A flat steel link, 3.0 mm thick, joins the fingers of a prosthetic hand to its thumb. It has a 5.6 mm eye at each end and needs a bearing in both. The same part should serve at either end.

At the fingers, the link's eye sits in a slot 3.40 mm wide, on a 3.96 mm pin whose nuts pull the slot's cheeks together. At the thumb, a 4 mm screw holds it against a flat lever, with the screw's head on the other side. Neither nut nor screw may pinch the link.

The link pushes with 250 N in a full grip, and with up to 600 N when somebody forces the hand open. It swings up to 48° in its eyes with each grip, in lithium grease. We need 2,000 a year, two for each hand.

Both joints are tightened by a thread, yet the link has to stay free. The bush therefore stands still and takes the clamping, and the link turns on its outside.

It is 3.38 mm long. The slot's cheeks close by only 0.02 mm before they grip it, and the 3.0 mm link keeps 0.38 mm of side play. At the thumb, the screw's head pulls the same length tight against the lever.

Outside it measures 5.56 mm, for 0.04 mm of play in the eye, and the 4 mm bore fits pin and screw. Over the link's 3 mm the pressure is 250 / (5.56 × 3) = 15 MPa in a grip and 36 MPa when the hand is forced. Greased phosphor bronze takes that in slow swings, where a plastic would creep. It is turned and reamed from bar, with 0.1 mm chamfers, so that most of the short length bears.

The model, in build123d:

```python
"""Coupler bush."""

from build123d import *

PLAY = 0.04
EDGE = 0.3  # lead-in chamfer
SLOT_W = 3.4
LINK_PIN_D = 4
COUPLER_BUSH_D, COUPLER_BUSH_L = 5.6, SLOT_W - 0.02  # clamped tight, with the coupler free on it


def lathe_points(outside, inside=None):
    """The half section of a turned piece as (radius, z), up the outside and down the bore, with its chamfers."""
    inside = inside or [(0, outside[0][1]), (0, outside[-1][1])]
    nodes = [(Vector(n[0] / 2, n[1]), n[2] if len(n) > 2 else 0) for n in [*outside, *inside[::-1]]]
    points = []
    for k, (corner, size) in enumerate(nodes):
        neighbours = (nodes[k - 1][0], nodes[(k + 1) % len(nodes)][0])
        points += [corner + (n - corner).normalized() * size for n in neighbours] if size else [corner]
    return [(p.X, p.Y) for p in points]


def turned(outside, inside=None):
    with BuildPart() as blank:
        with BuildSketch(Plane.XZ):
            Polygon(*lathe_points(outside, inside), align=None)
        revolve(axis=Axis.Z)
    return blank.part


def tube(d, bore, low, high, edge=EDGE):
    return [(d, low, edge), (d, high, edge)], [(bore, low, edge), (bore, high, edge)]


COUPLER_BUSH = tube(COUPLER_BUSH_D - PLAY, LINK_PIN_D, 0, COUPLER_BUSH_L, 0.1)

result = turned(*COUPLER_BUSH)
```
